Datum: x rearward from the case's nose, y left from centre, z up from the bench; mm.

- Lower case of a 1000 V bench supply; carries everything else. 2,000 a year.
- Feet: 5 high, at x 66 and 251, y ±63.
- Four 12 mm sockets face forward at z 27.5, y 56.5, 37.5, 12.5 and −6.5, in insulating wells 18.2 square at the back. Leads push with 20 N.
- Hood: inside faces y ±86.5 at z 45; 4.2 screws rise into it at x 35, y ±74, above z 50.
- Control panel, 60° to the bench: foot rests at z 52, where its back is at x 8.1; lugs end at y ±80; 2.9 cross screws at x 16.7, z 59.7.
- Chassis: 158 wide in the base, x 64 to 286.5, underside z 8; M3 screws at x 90 and 236, y ±45; air opening 30 x 72 at x 262, y 16.
- Heat sink: y −34 to 74, from x 286.5, z 6.5 up.
- Rocker: cut-out 30.4 x 22.2, right side, x 249, z 29.5; snaps grip 0.8 to 3.
- Spills run off the panel. No opening may admit a 12 mm finger.

So many fittings at odd angles suit one injection moulding, in flame-retardant ABS, with 3 mm walls and slides for the side openings.

The front is a sloping toe, cored from below to keep its walls even. Behind it a bulkhead carries the sockets in 12.2 mm holes. Its seats are cut flat, 2.5 mm thick, so each nut clamps a well squarely. Pockets outside the sockets' bay let the hood's screws in from below.

A flange at z 47 to 50 stops 0.25 mm short of the hood's walls. Two 3 mm cheeks rise from it to take the panel's cross screws. A dam stands 5 mm high behind the panel's foot, against spills.

Twelve floor slots, 28 x 3 mm, feed the chassis opening and keep fingers out. The wall thins to 2 mm at the rocker, well inside its snaps' range. The rear wall is notched so that the heat sink can stand through it.

CAD program (CadQuery, mm):

```python
"""Base."""

import math
import cadquery as cq

DRAFT = 1
FINE_DRAFT = 0.6
SLOPE = 60  # of the face and the toe
WALL, INSIDE_ROUND = 3, 1
PLAY = 0.25
LENGTH, WIDTH = 294, 180
COVER_WALL = 3.5
RIM_Z = 45
NOSE_Z = 52
ROOF_Z = 124.5
LEDGE_FRONT = 26.5
CLIP_REACH = 8.5
CASE_HOLE, SMALL_HOLE = 4.8, 4
FRONT_SCREW = (LEDGE_FRONT + CLIP_REACH, 74)  # x, y
FOOT_H = 5
BASE_WIDTH, BASE_REAR, BASE_TOP, BASE_ROUND = 166, 290, 50, 2
TOE_X, TOE_Z = -1, 37
BULKHEAD_X, BAY_Y, BAY_WALL, POCKET_X = 27.5, 66.5, 2.5, 51  # the wall that carries the sockets, between the front screws' pockets
DAM_X, DAM_Z = 12.5, 57  # behind the panel's foot, so that spills run off
CHEEK_X, CHEEK_Y, CHEEK_Z = 25.5, 80, 76  # the gussets that carry the panel, which is screwed to them
VENT, VENT_SLOT, VENTS, VENT_PITCH = (262, 16), (28, 3), 12, 6  # air comes in through the floor and leaves by louvres in the hood
ROCKER_X, ROCKER_Z, ROCKER_CUT = 249, 29.5, (30.4, 22.2)  # standard 30 x 22 cut-out, for a panel over 1.5
ROCKER_WALL, ROCKER_LAND = 2, 4  # the wall is thinned for the switch's snaps
JACK_PITCH, JACK_PAIRS, JACK_Z = 19.05, (47, 3), 27.5
WELL = 18.5
WELL_FLOOR_X = 26
WELL_FLOOR = 2
SOCKET_HOLE = 12.2
PANEL_DEPTH = 4
LUG_V = 15
LUG_DEPTH = 6.6
SINK_X = 286.5
FIN_FIRST = -32.5
FIN_PITCH = 12.5
WIDE_GAP = 17
FIN_ROOT = 3.2
FINS = [FIN_FIRST + FIN_PITCH * k + (WIDE_GAP - FIN_PITCH) * (k > 4) for k in range(9)]
CHASSIS_SCREWS = [(x, y) for x in (90, 236) for y in (-45, 45)]
BOSS_HOLE = 3.2
TAN_SLOPE, TAN_DRAFT, TAN_FINE = (math.tan(math.radians(a)) for a in (SLOPE, DRAFT, FINE_DRAFT))
FLOOR_Z = FOOT_H + WALL
LIP_Z = BASE_TOP - WALL
PANEL_BACK = PANEL_DEPTH + WALL + 0.1
WELL_SEAT_X = WELL_FLOOR_X + WELL_FLOOR
JACKS = [pair + side * JACK_PITCH / 2 for pair in JACK_PAIRS for side in (1, -1)]  # minus, plus, minus, plus
RIM = cq.Plane(origin=(0, 0, NOSE_Z), xDir=(0, -1, 0), normal=(-TAN_SLOPE, 0, 1))


def on_face(v, depth):
    """x and z of a place on the slope."""
    point = RIM.toWorldCoords((0, v, -depth))
    return point.x, point.z


def on_slope(z, depth):
    """The same, from its height."""
    return (z - NOSE_Z) / TAN_SLOPE + depth / math.sin(math.radians(SLOPE)), z


def cover_side(z, inset=0):
    return WIDTH / 2 - inset - (z - RIM_Z) * TAN_DRAFT


def base_side(z):
    return BASE_WIDTH / 2 + (z - FOOT_H) * TAN_DRAFT


def toe(z):
    return TOE_X + (z - FOOT_H) / TAN_SLOPE


def across(points):
    """A side profile in x and z, extruded to both sides."""
    return cq.Workplane("XZ").polyline(points).close().extrude(WIDTH, both=True)


def along(points):
    """A profile in y and z, extruded to the front and the rear."""
    return cq.Workplane("YZ").polyline(points).close().extrude(2 * LENGTH, both=True)


def between_walls(half_width, low, high):
    """All that lies between two drafted side walls."""
    return along([(-half_width(low), low), (half_width(low), low), (half_width(high), high), (-half_width(high), high)])


def flared(x, y, low, height, lean):
    """A block on the ranges x and y, whose four walls lean outwards."""
    high, grow = low + height, height * lean
    profiles = [[(a, low), (b, low), (b + grow, high), (a - grow, high)] for a, b in (x, y)]
    return across(profiles[0]).intersect(along(profiles[1]))


def chin_line():
    """The underside of the base's chin, which follows the cover's rim."""
    return [on_face(1.4, PANEL_DEPTH + 1), (toe(TOE_Z) + 1.5, LIP_Z)]


def base_form():
    """The base as a solid block."""
    rear = BASE_REAR + (LIP_Z - FOOT_H) * TAN_DRAFT
    # with the chin, which the panel's foot overhangs, and the dam
    lip = across([*chin_line(), (rear, LIP_Z), (rear, BASE_TOP), (21, BASE_TOP), (DAM_X + 0.1, NOSE_Z - 0.7), (DAM_X, DAM_Z),
                  on_slope(DAM_Z, PANEL_BACK), on_slope(NOSE_Z, PANEL_BACK), on_slope(NOSE_Z, PANEL_DEPTH + 1)])
    lip = lip.intersect(between_walls(lambda z: cover_side(z, COVER_WALL + PLAY), 0, ROOF_Z))
    return (
        across([(TOE_X, FOOT_H), (BASE_REAR, FOOT_H), (rear, LIP_Z), (rear, LIP_Z + 1), (toe(TOE_Z), LIP_Z + 1), (toe(TOE_Z), TOE_Z)])
        .intersect(between_walls(base_side, 0, ROOF_Z))
        .edges().filter(lambda e: e.Center().z < TOE_Z - 1).fillet(BASE_ROUND)
        .union(lip)
    )


def base_room():
    """The inside of the tray with the sockets' bay, the notch in which the heat sink stands, and the recess behind the rocker."""
    tray, bay = (
        flared((x + WALL + (JACK_Z - FLOOR_Z) * TAN_FINE, BASE_REAR - WALL), (-half, half), FLOOR_Z, BASE_TOP, TAN_FINE)
        for x, half in ((POCKET_X, base_side(FLOOR_Z) - WALL), (BULKHEAD_X, BAY_Y))
    )
    notch = flared((SINK_X - 0.5, SINK_X - 0.5 + 2 * WALL), (FINS[0] - FIN_ROOT, FINS[-1] + FIN_ROOT), FOOT_H, BASE_TOP, TAN_DRAFT)
    low = ROCKER_Z - ROCKER_CUT[1] / 2 - ROCKER_LAND
    half, side = ROCKER_CUT[0] / 2 + ROCKER_LAND, ROCKER_WALL - base_side(low)
    recess = flared((ROCKER_X - half, ROCKER_X + half), (side, side + WALL), low, BASE_TOP - low + 1, TAN_DRAFT)
    return (
        tray.union(bay)
        .edges().filter(lambda e: e.Center().z < BASE_TOP).fillet(INSIDE_ROUND)
        .union(notch)
        .union(recess)
    )


def jack_openings():
    """The window and flat seat for each pair of wells, and the holes for the sockets."""
    grow = 2 * WELL_SEAT_X * TAN_FINE
    windows = (
        cq.Workplane("YZ")
        .pushPoints([(y, JACK_Z) for y in JACK_PAIRS])
        .rect(JACK_PITCH + WELL + grow, WELL + grow)
        .extrude(WELL_SEAT_X, taper=FINE_DRAFT)
    )
    holes = (
        cq.Workplane("YZ", origin=(WELL_SEAT_X, 0, 0))
        .pushPoints([(y, JACK_Z) for y in JACKS])
        .circle(SOCKET_HOLE / 2)
        .extrude(WALL)
    )
    return windows.union(holes)


LUG_X, LUG_Z = on_face(LUG_V, PANEL_DEPTH + LUG_DEPTH)
ROCKER_SEAT = cq.Plane(origin=(ROCKER_X, -base_side(ROCKER_Z), ROCKER_Z), xDir=(1, 0, 0), normal=(0, -1, -TAN_DRAFT))

skirt, lean = WALL * math.hypot(1, 1 / TAN_SLOPE), TAN_FINE

# the toe is cored from below
bulkhead = BULKHEAD_X + (JACK_Z - FOOT_H) * lean
hollow = (
    across([(toe(FOOT_H) + skirt, FOOT_H), (POCKET_X + (JACK_Z - FOOT_H) * lean, FOOT_H), (POCKET_X - (LIP_Z - JACK_Z) * lean, LIP_Z),
            (toe(TOE_Z) + skirt + 0.2, LIP_Z), (toe(TOE_Z) + skirt, TOE_Z)])
    .intersect(between_walls(lambda z: BASE_WIDTH / 2 - WALL - (z - FOOT_H) * lean, 0, ROOF_Z))
    .cut(flared((bulkhead, bulkhead + POCKET_X), (-BAY_Y - BAY_WALL, BAY_Y + BAY_WALL), FOOT_H, BASE_TOP, lean))
)

cheeks = (
    across([on_slope(NOSE_Z, PANEL_BACK), (CHEEK_X, LIP_Z + 1), (CHEEK_X - (CHEEK_Z - LIP_Z) * lean, CHEEK_Z), on_slope(CHEEK_Z, PANEL_BACK)])
    .intersect(between_walls(lambda z: CHEEK_Y + WALL - (z - LUG_Z) * lean, 0, ROOF_Z))
    .cut(between_walls(lambda z: CHEEK_Y + (z - LUG_Z) * lean, 0, ROOF_Z))
    .cut(cq.Workplane("XZ", origin=(LUG_X, 0, LUG_Z)).circle(BOSS_HOLE / 2).extrude(WIDTH, both=True))
)

vents = (
    cq.Workplane("XY", origin=(*VENT, FLOOR_Z))
    .rarray(1, VENT_PITCH, 1, VENTS)
    .rect(*VENT_SLOT)
    .extrude(1.5 * WALL, both=True)
)
rocker = cq.Workplane(ROCKER_SEAT).box(*ROCKER_CUT, 4 * WALL)
front_holes = (
    cq.Workplane("XY", origin=(0, 0, BASE_TOP))
    .pushPoints([(FRONT_SCREW[0], side * FRONT_SCREW[1]) for side in (-1, 1)])
    .circle(CASE_HOLE / 2)
    .extrude(1.5 * WALL, both=True)
)
chassis_holes = (
    cq.Workplane("XY", origin=(0, 0, FLOOR_Z))
    .pushPoints(CHASSIS_SCREWS)
    .circle(SMALL_HOLE / 2)
    .extrude(1.5 * WALL, both=True)
)

result = (
    base_form()
    .union(cheeks)
    .cut(base_room())
    .cut(hollow)
    .cut(jack_openings())
    .cut(vents)
    .cut(rocker)
    .cut(front_holes)
    .cut(chassis_holes)
)
```
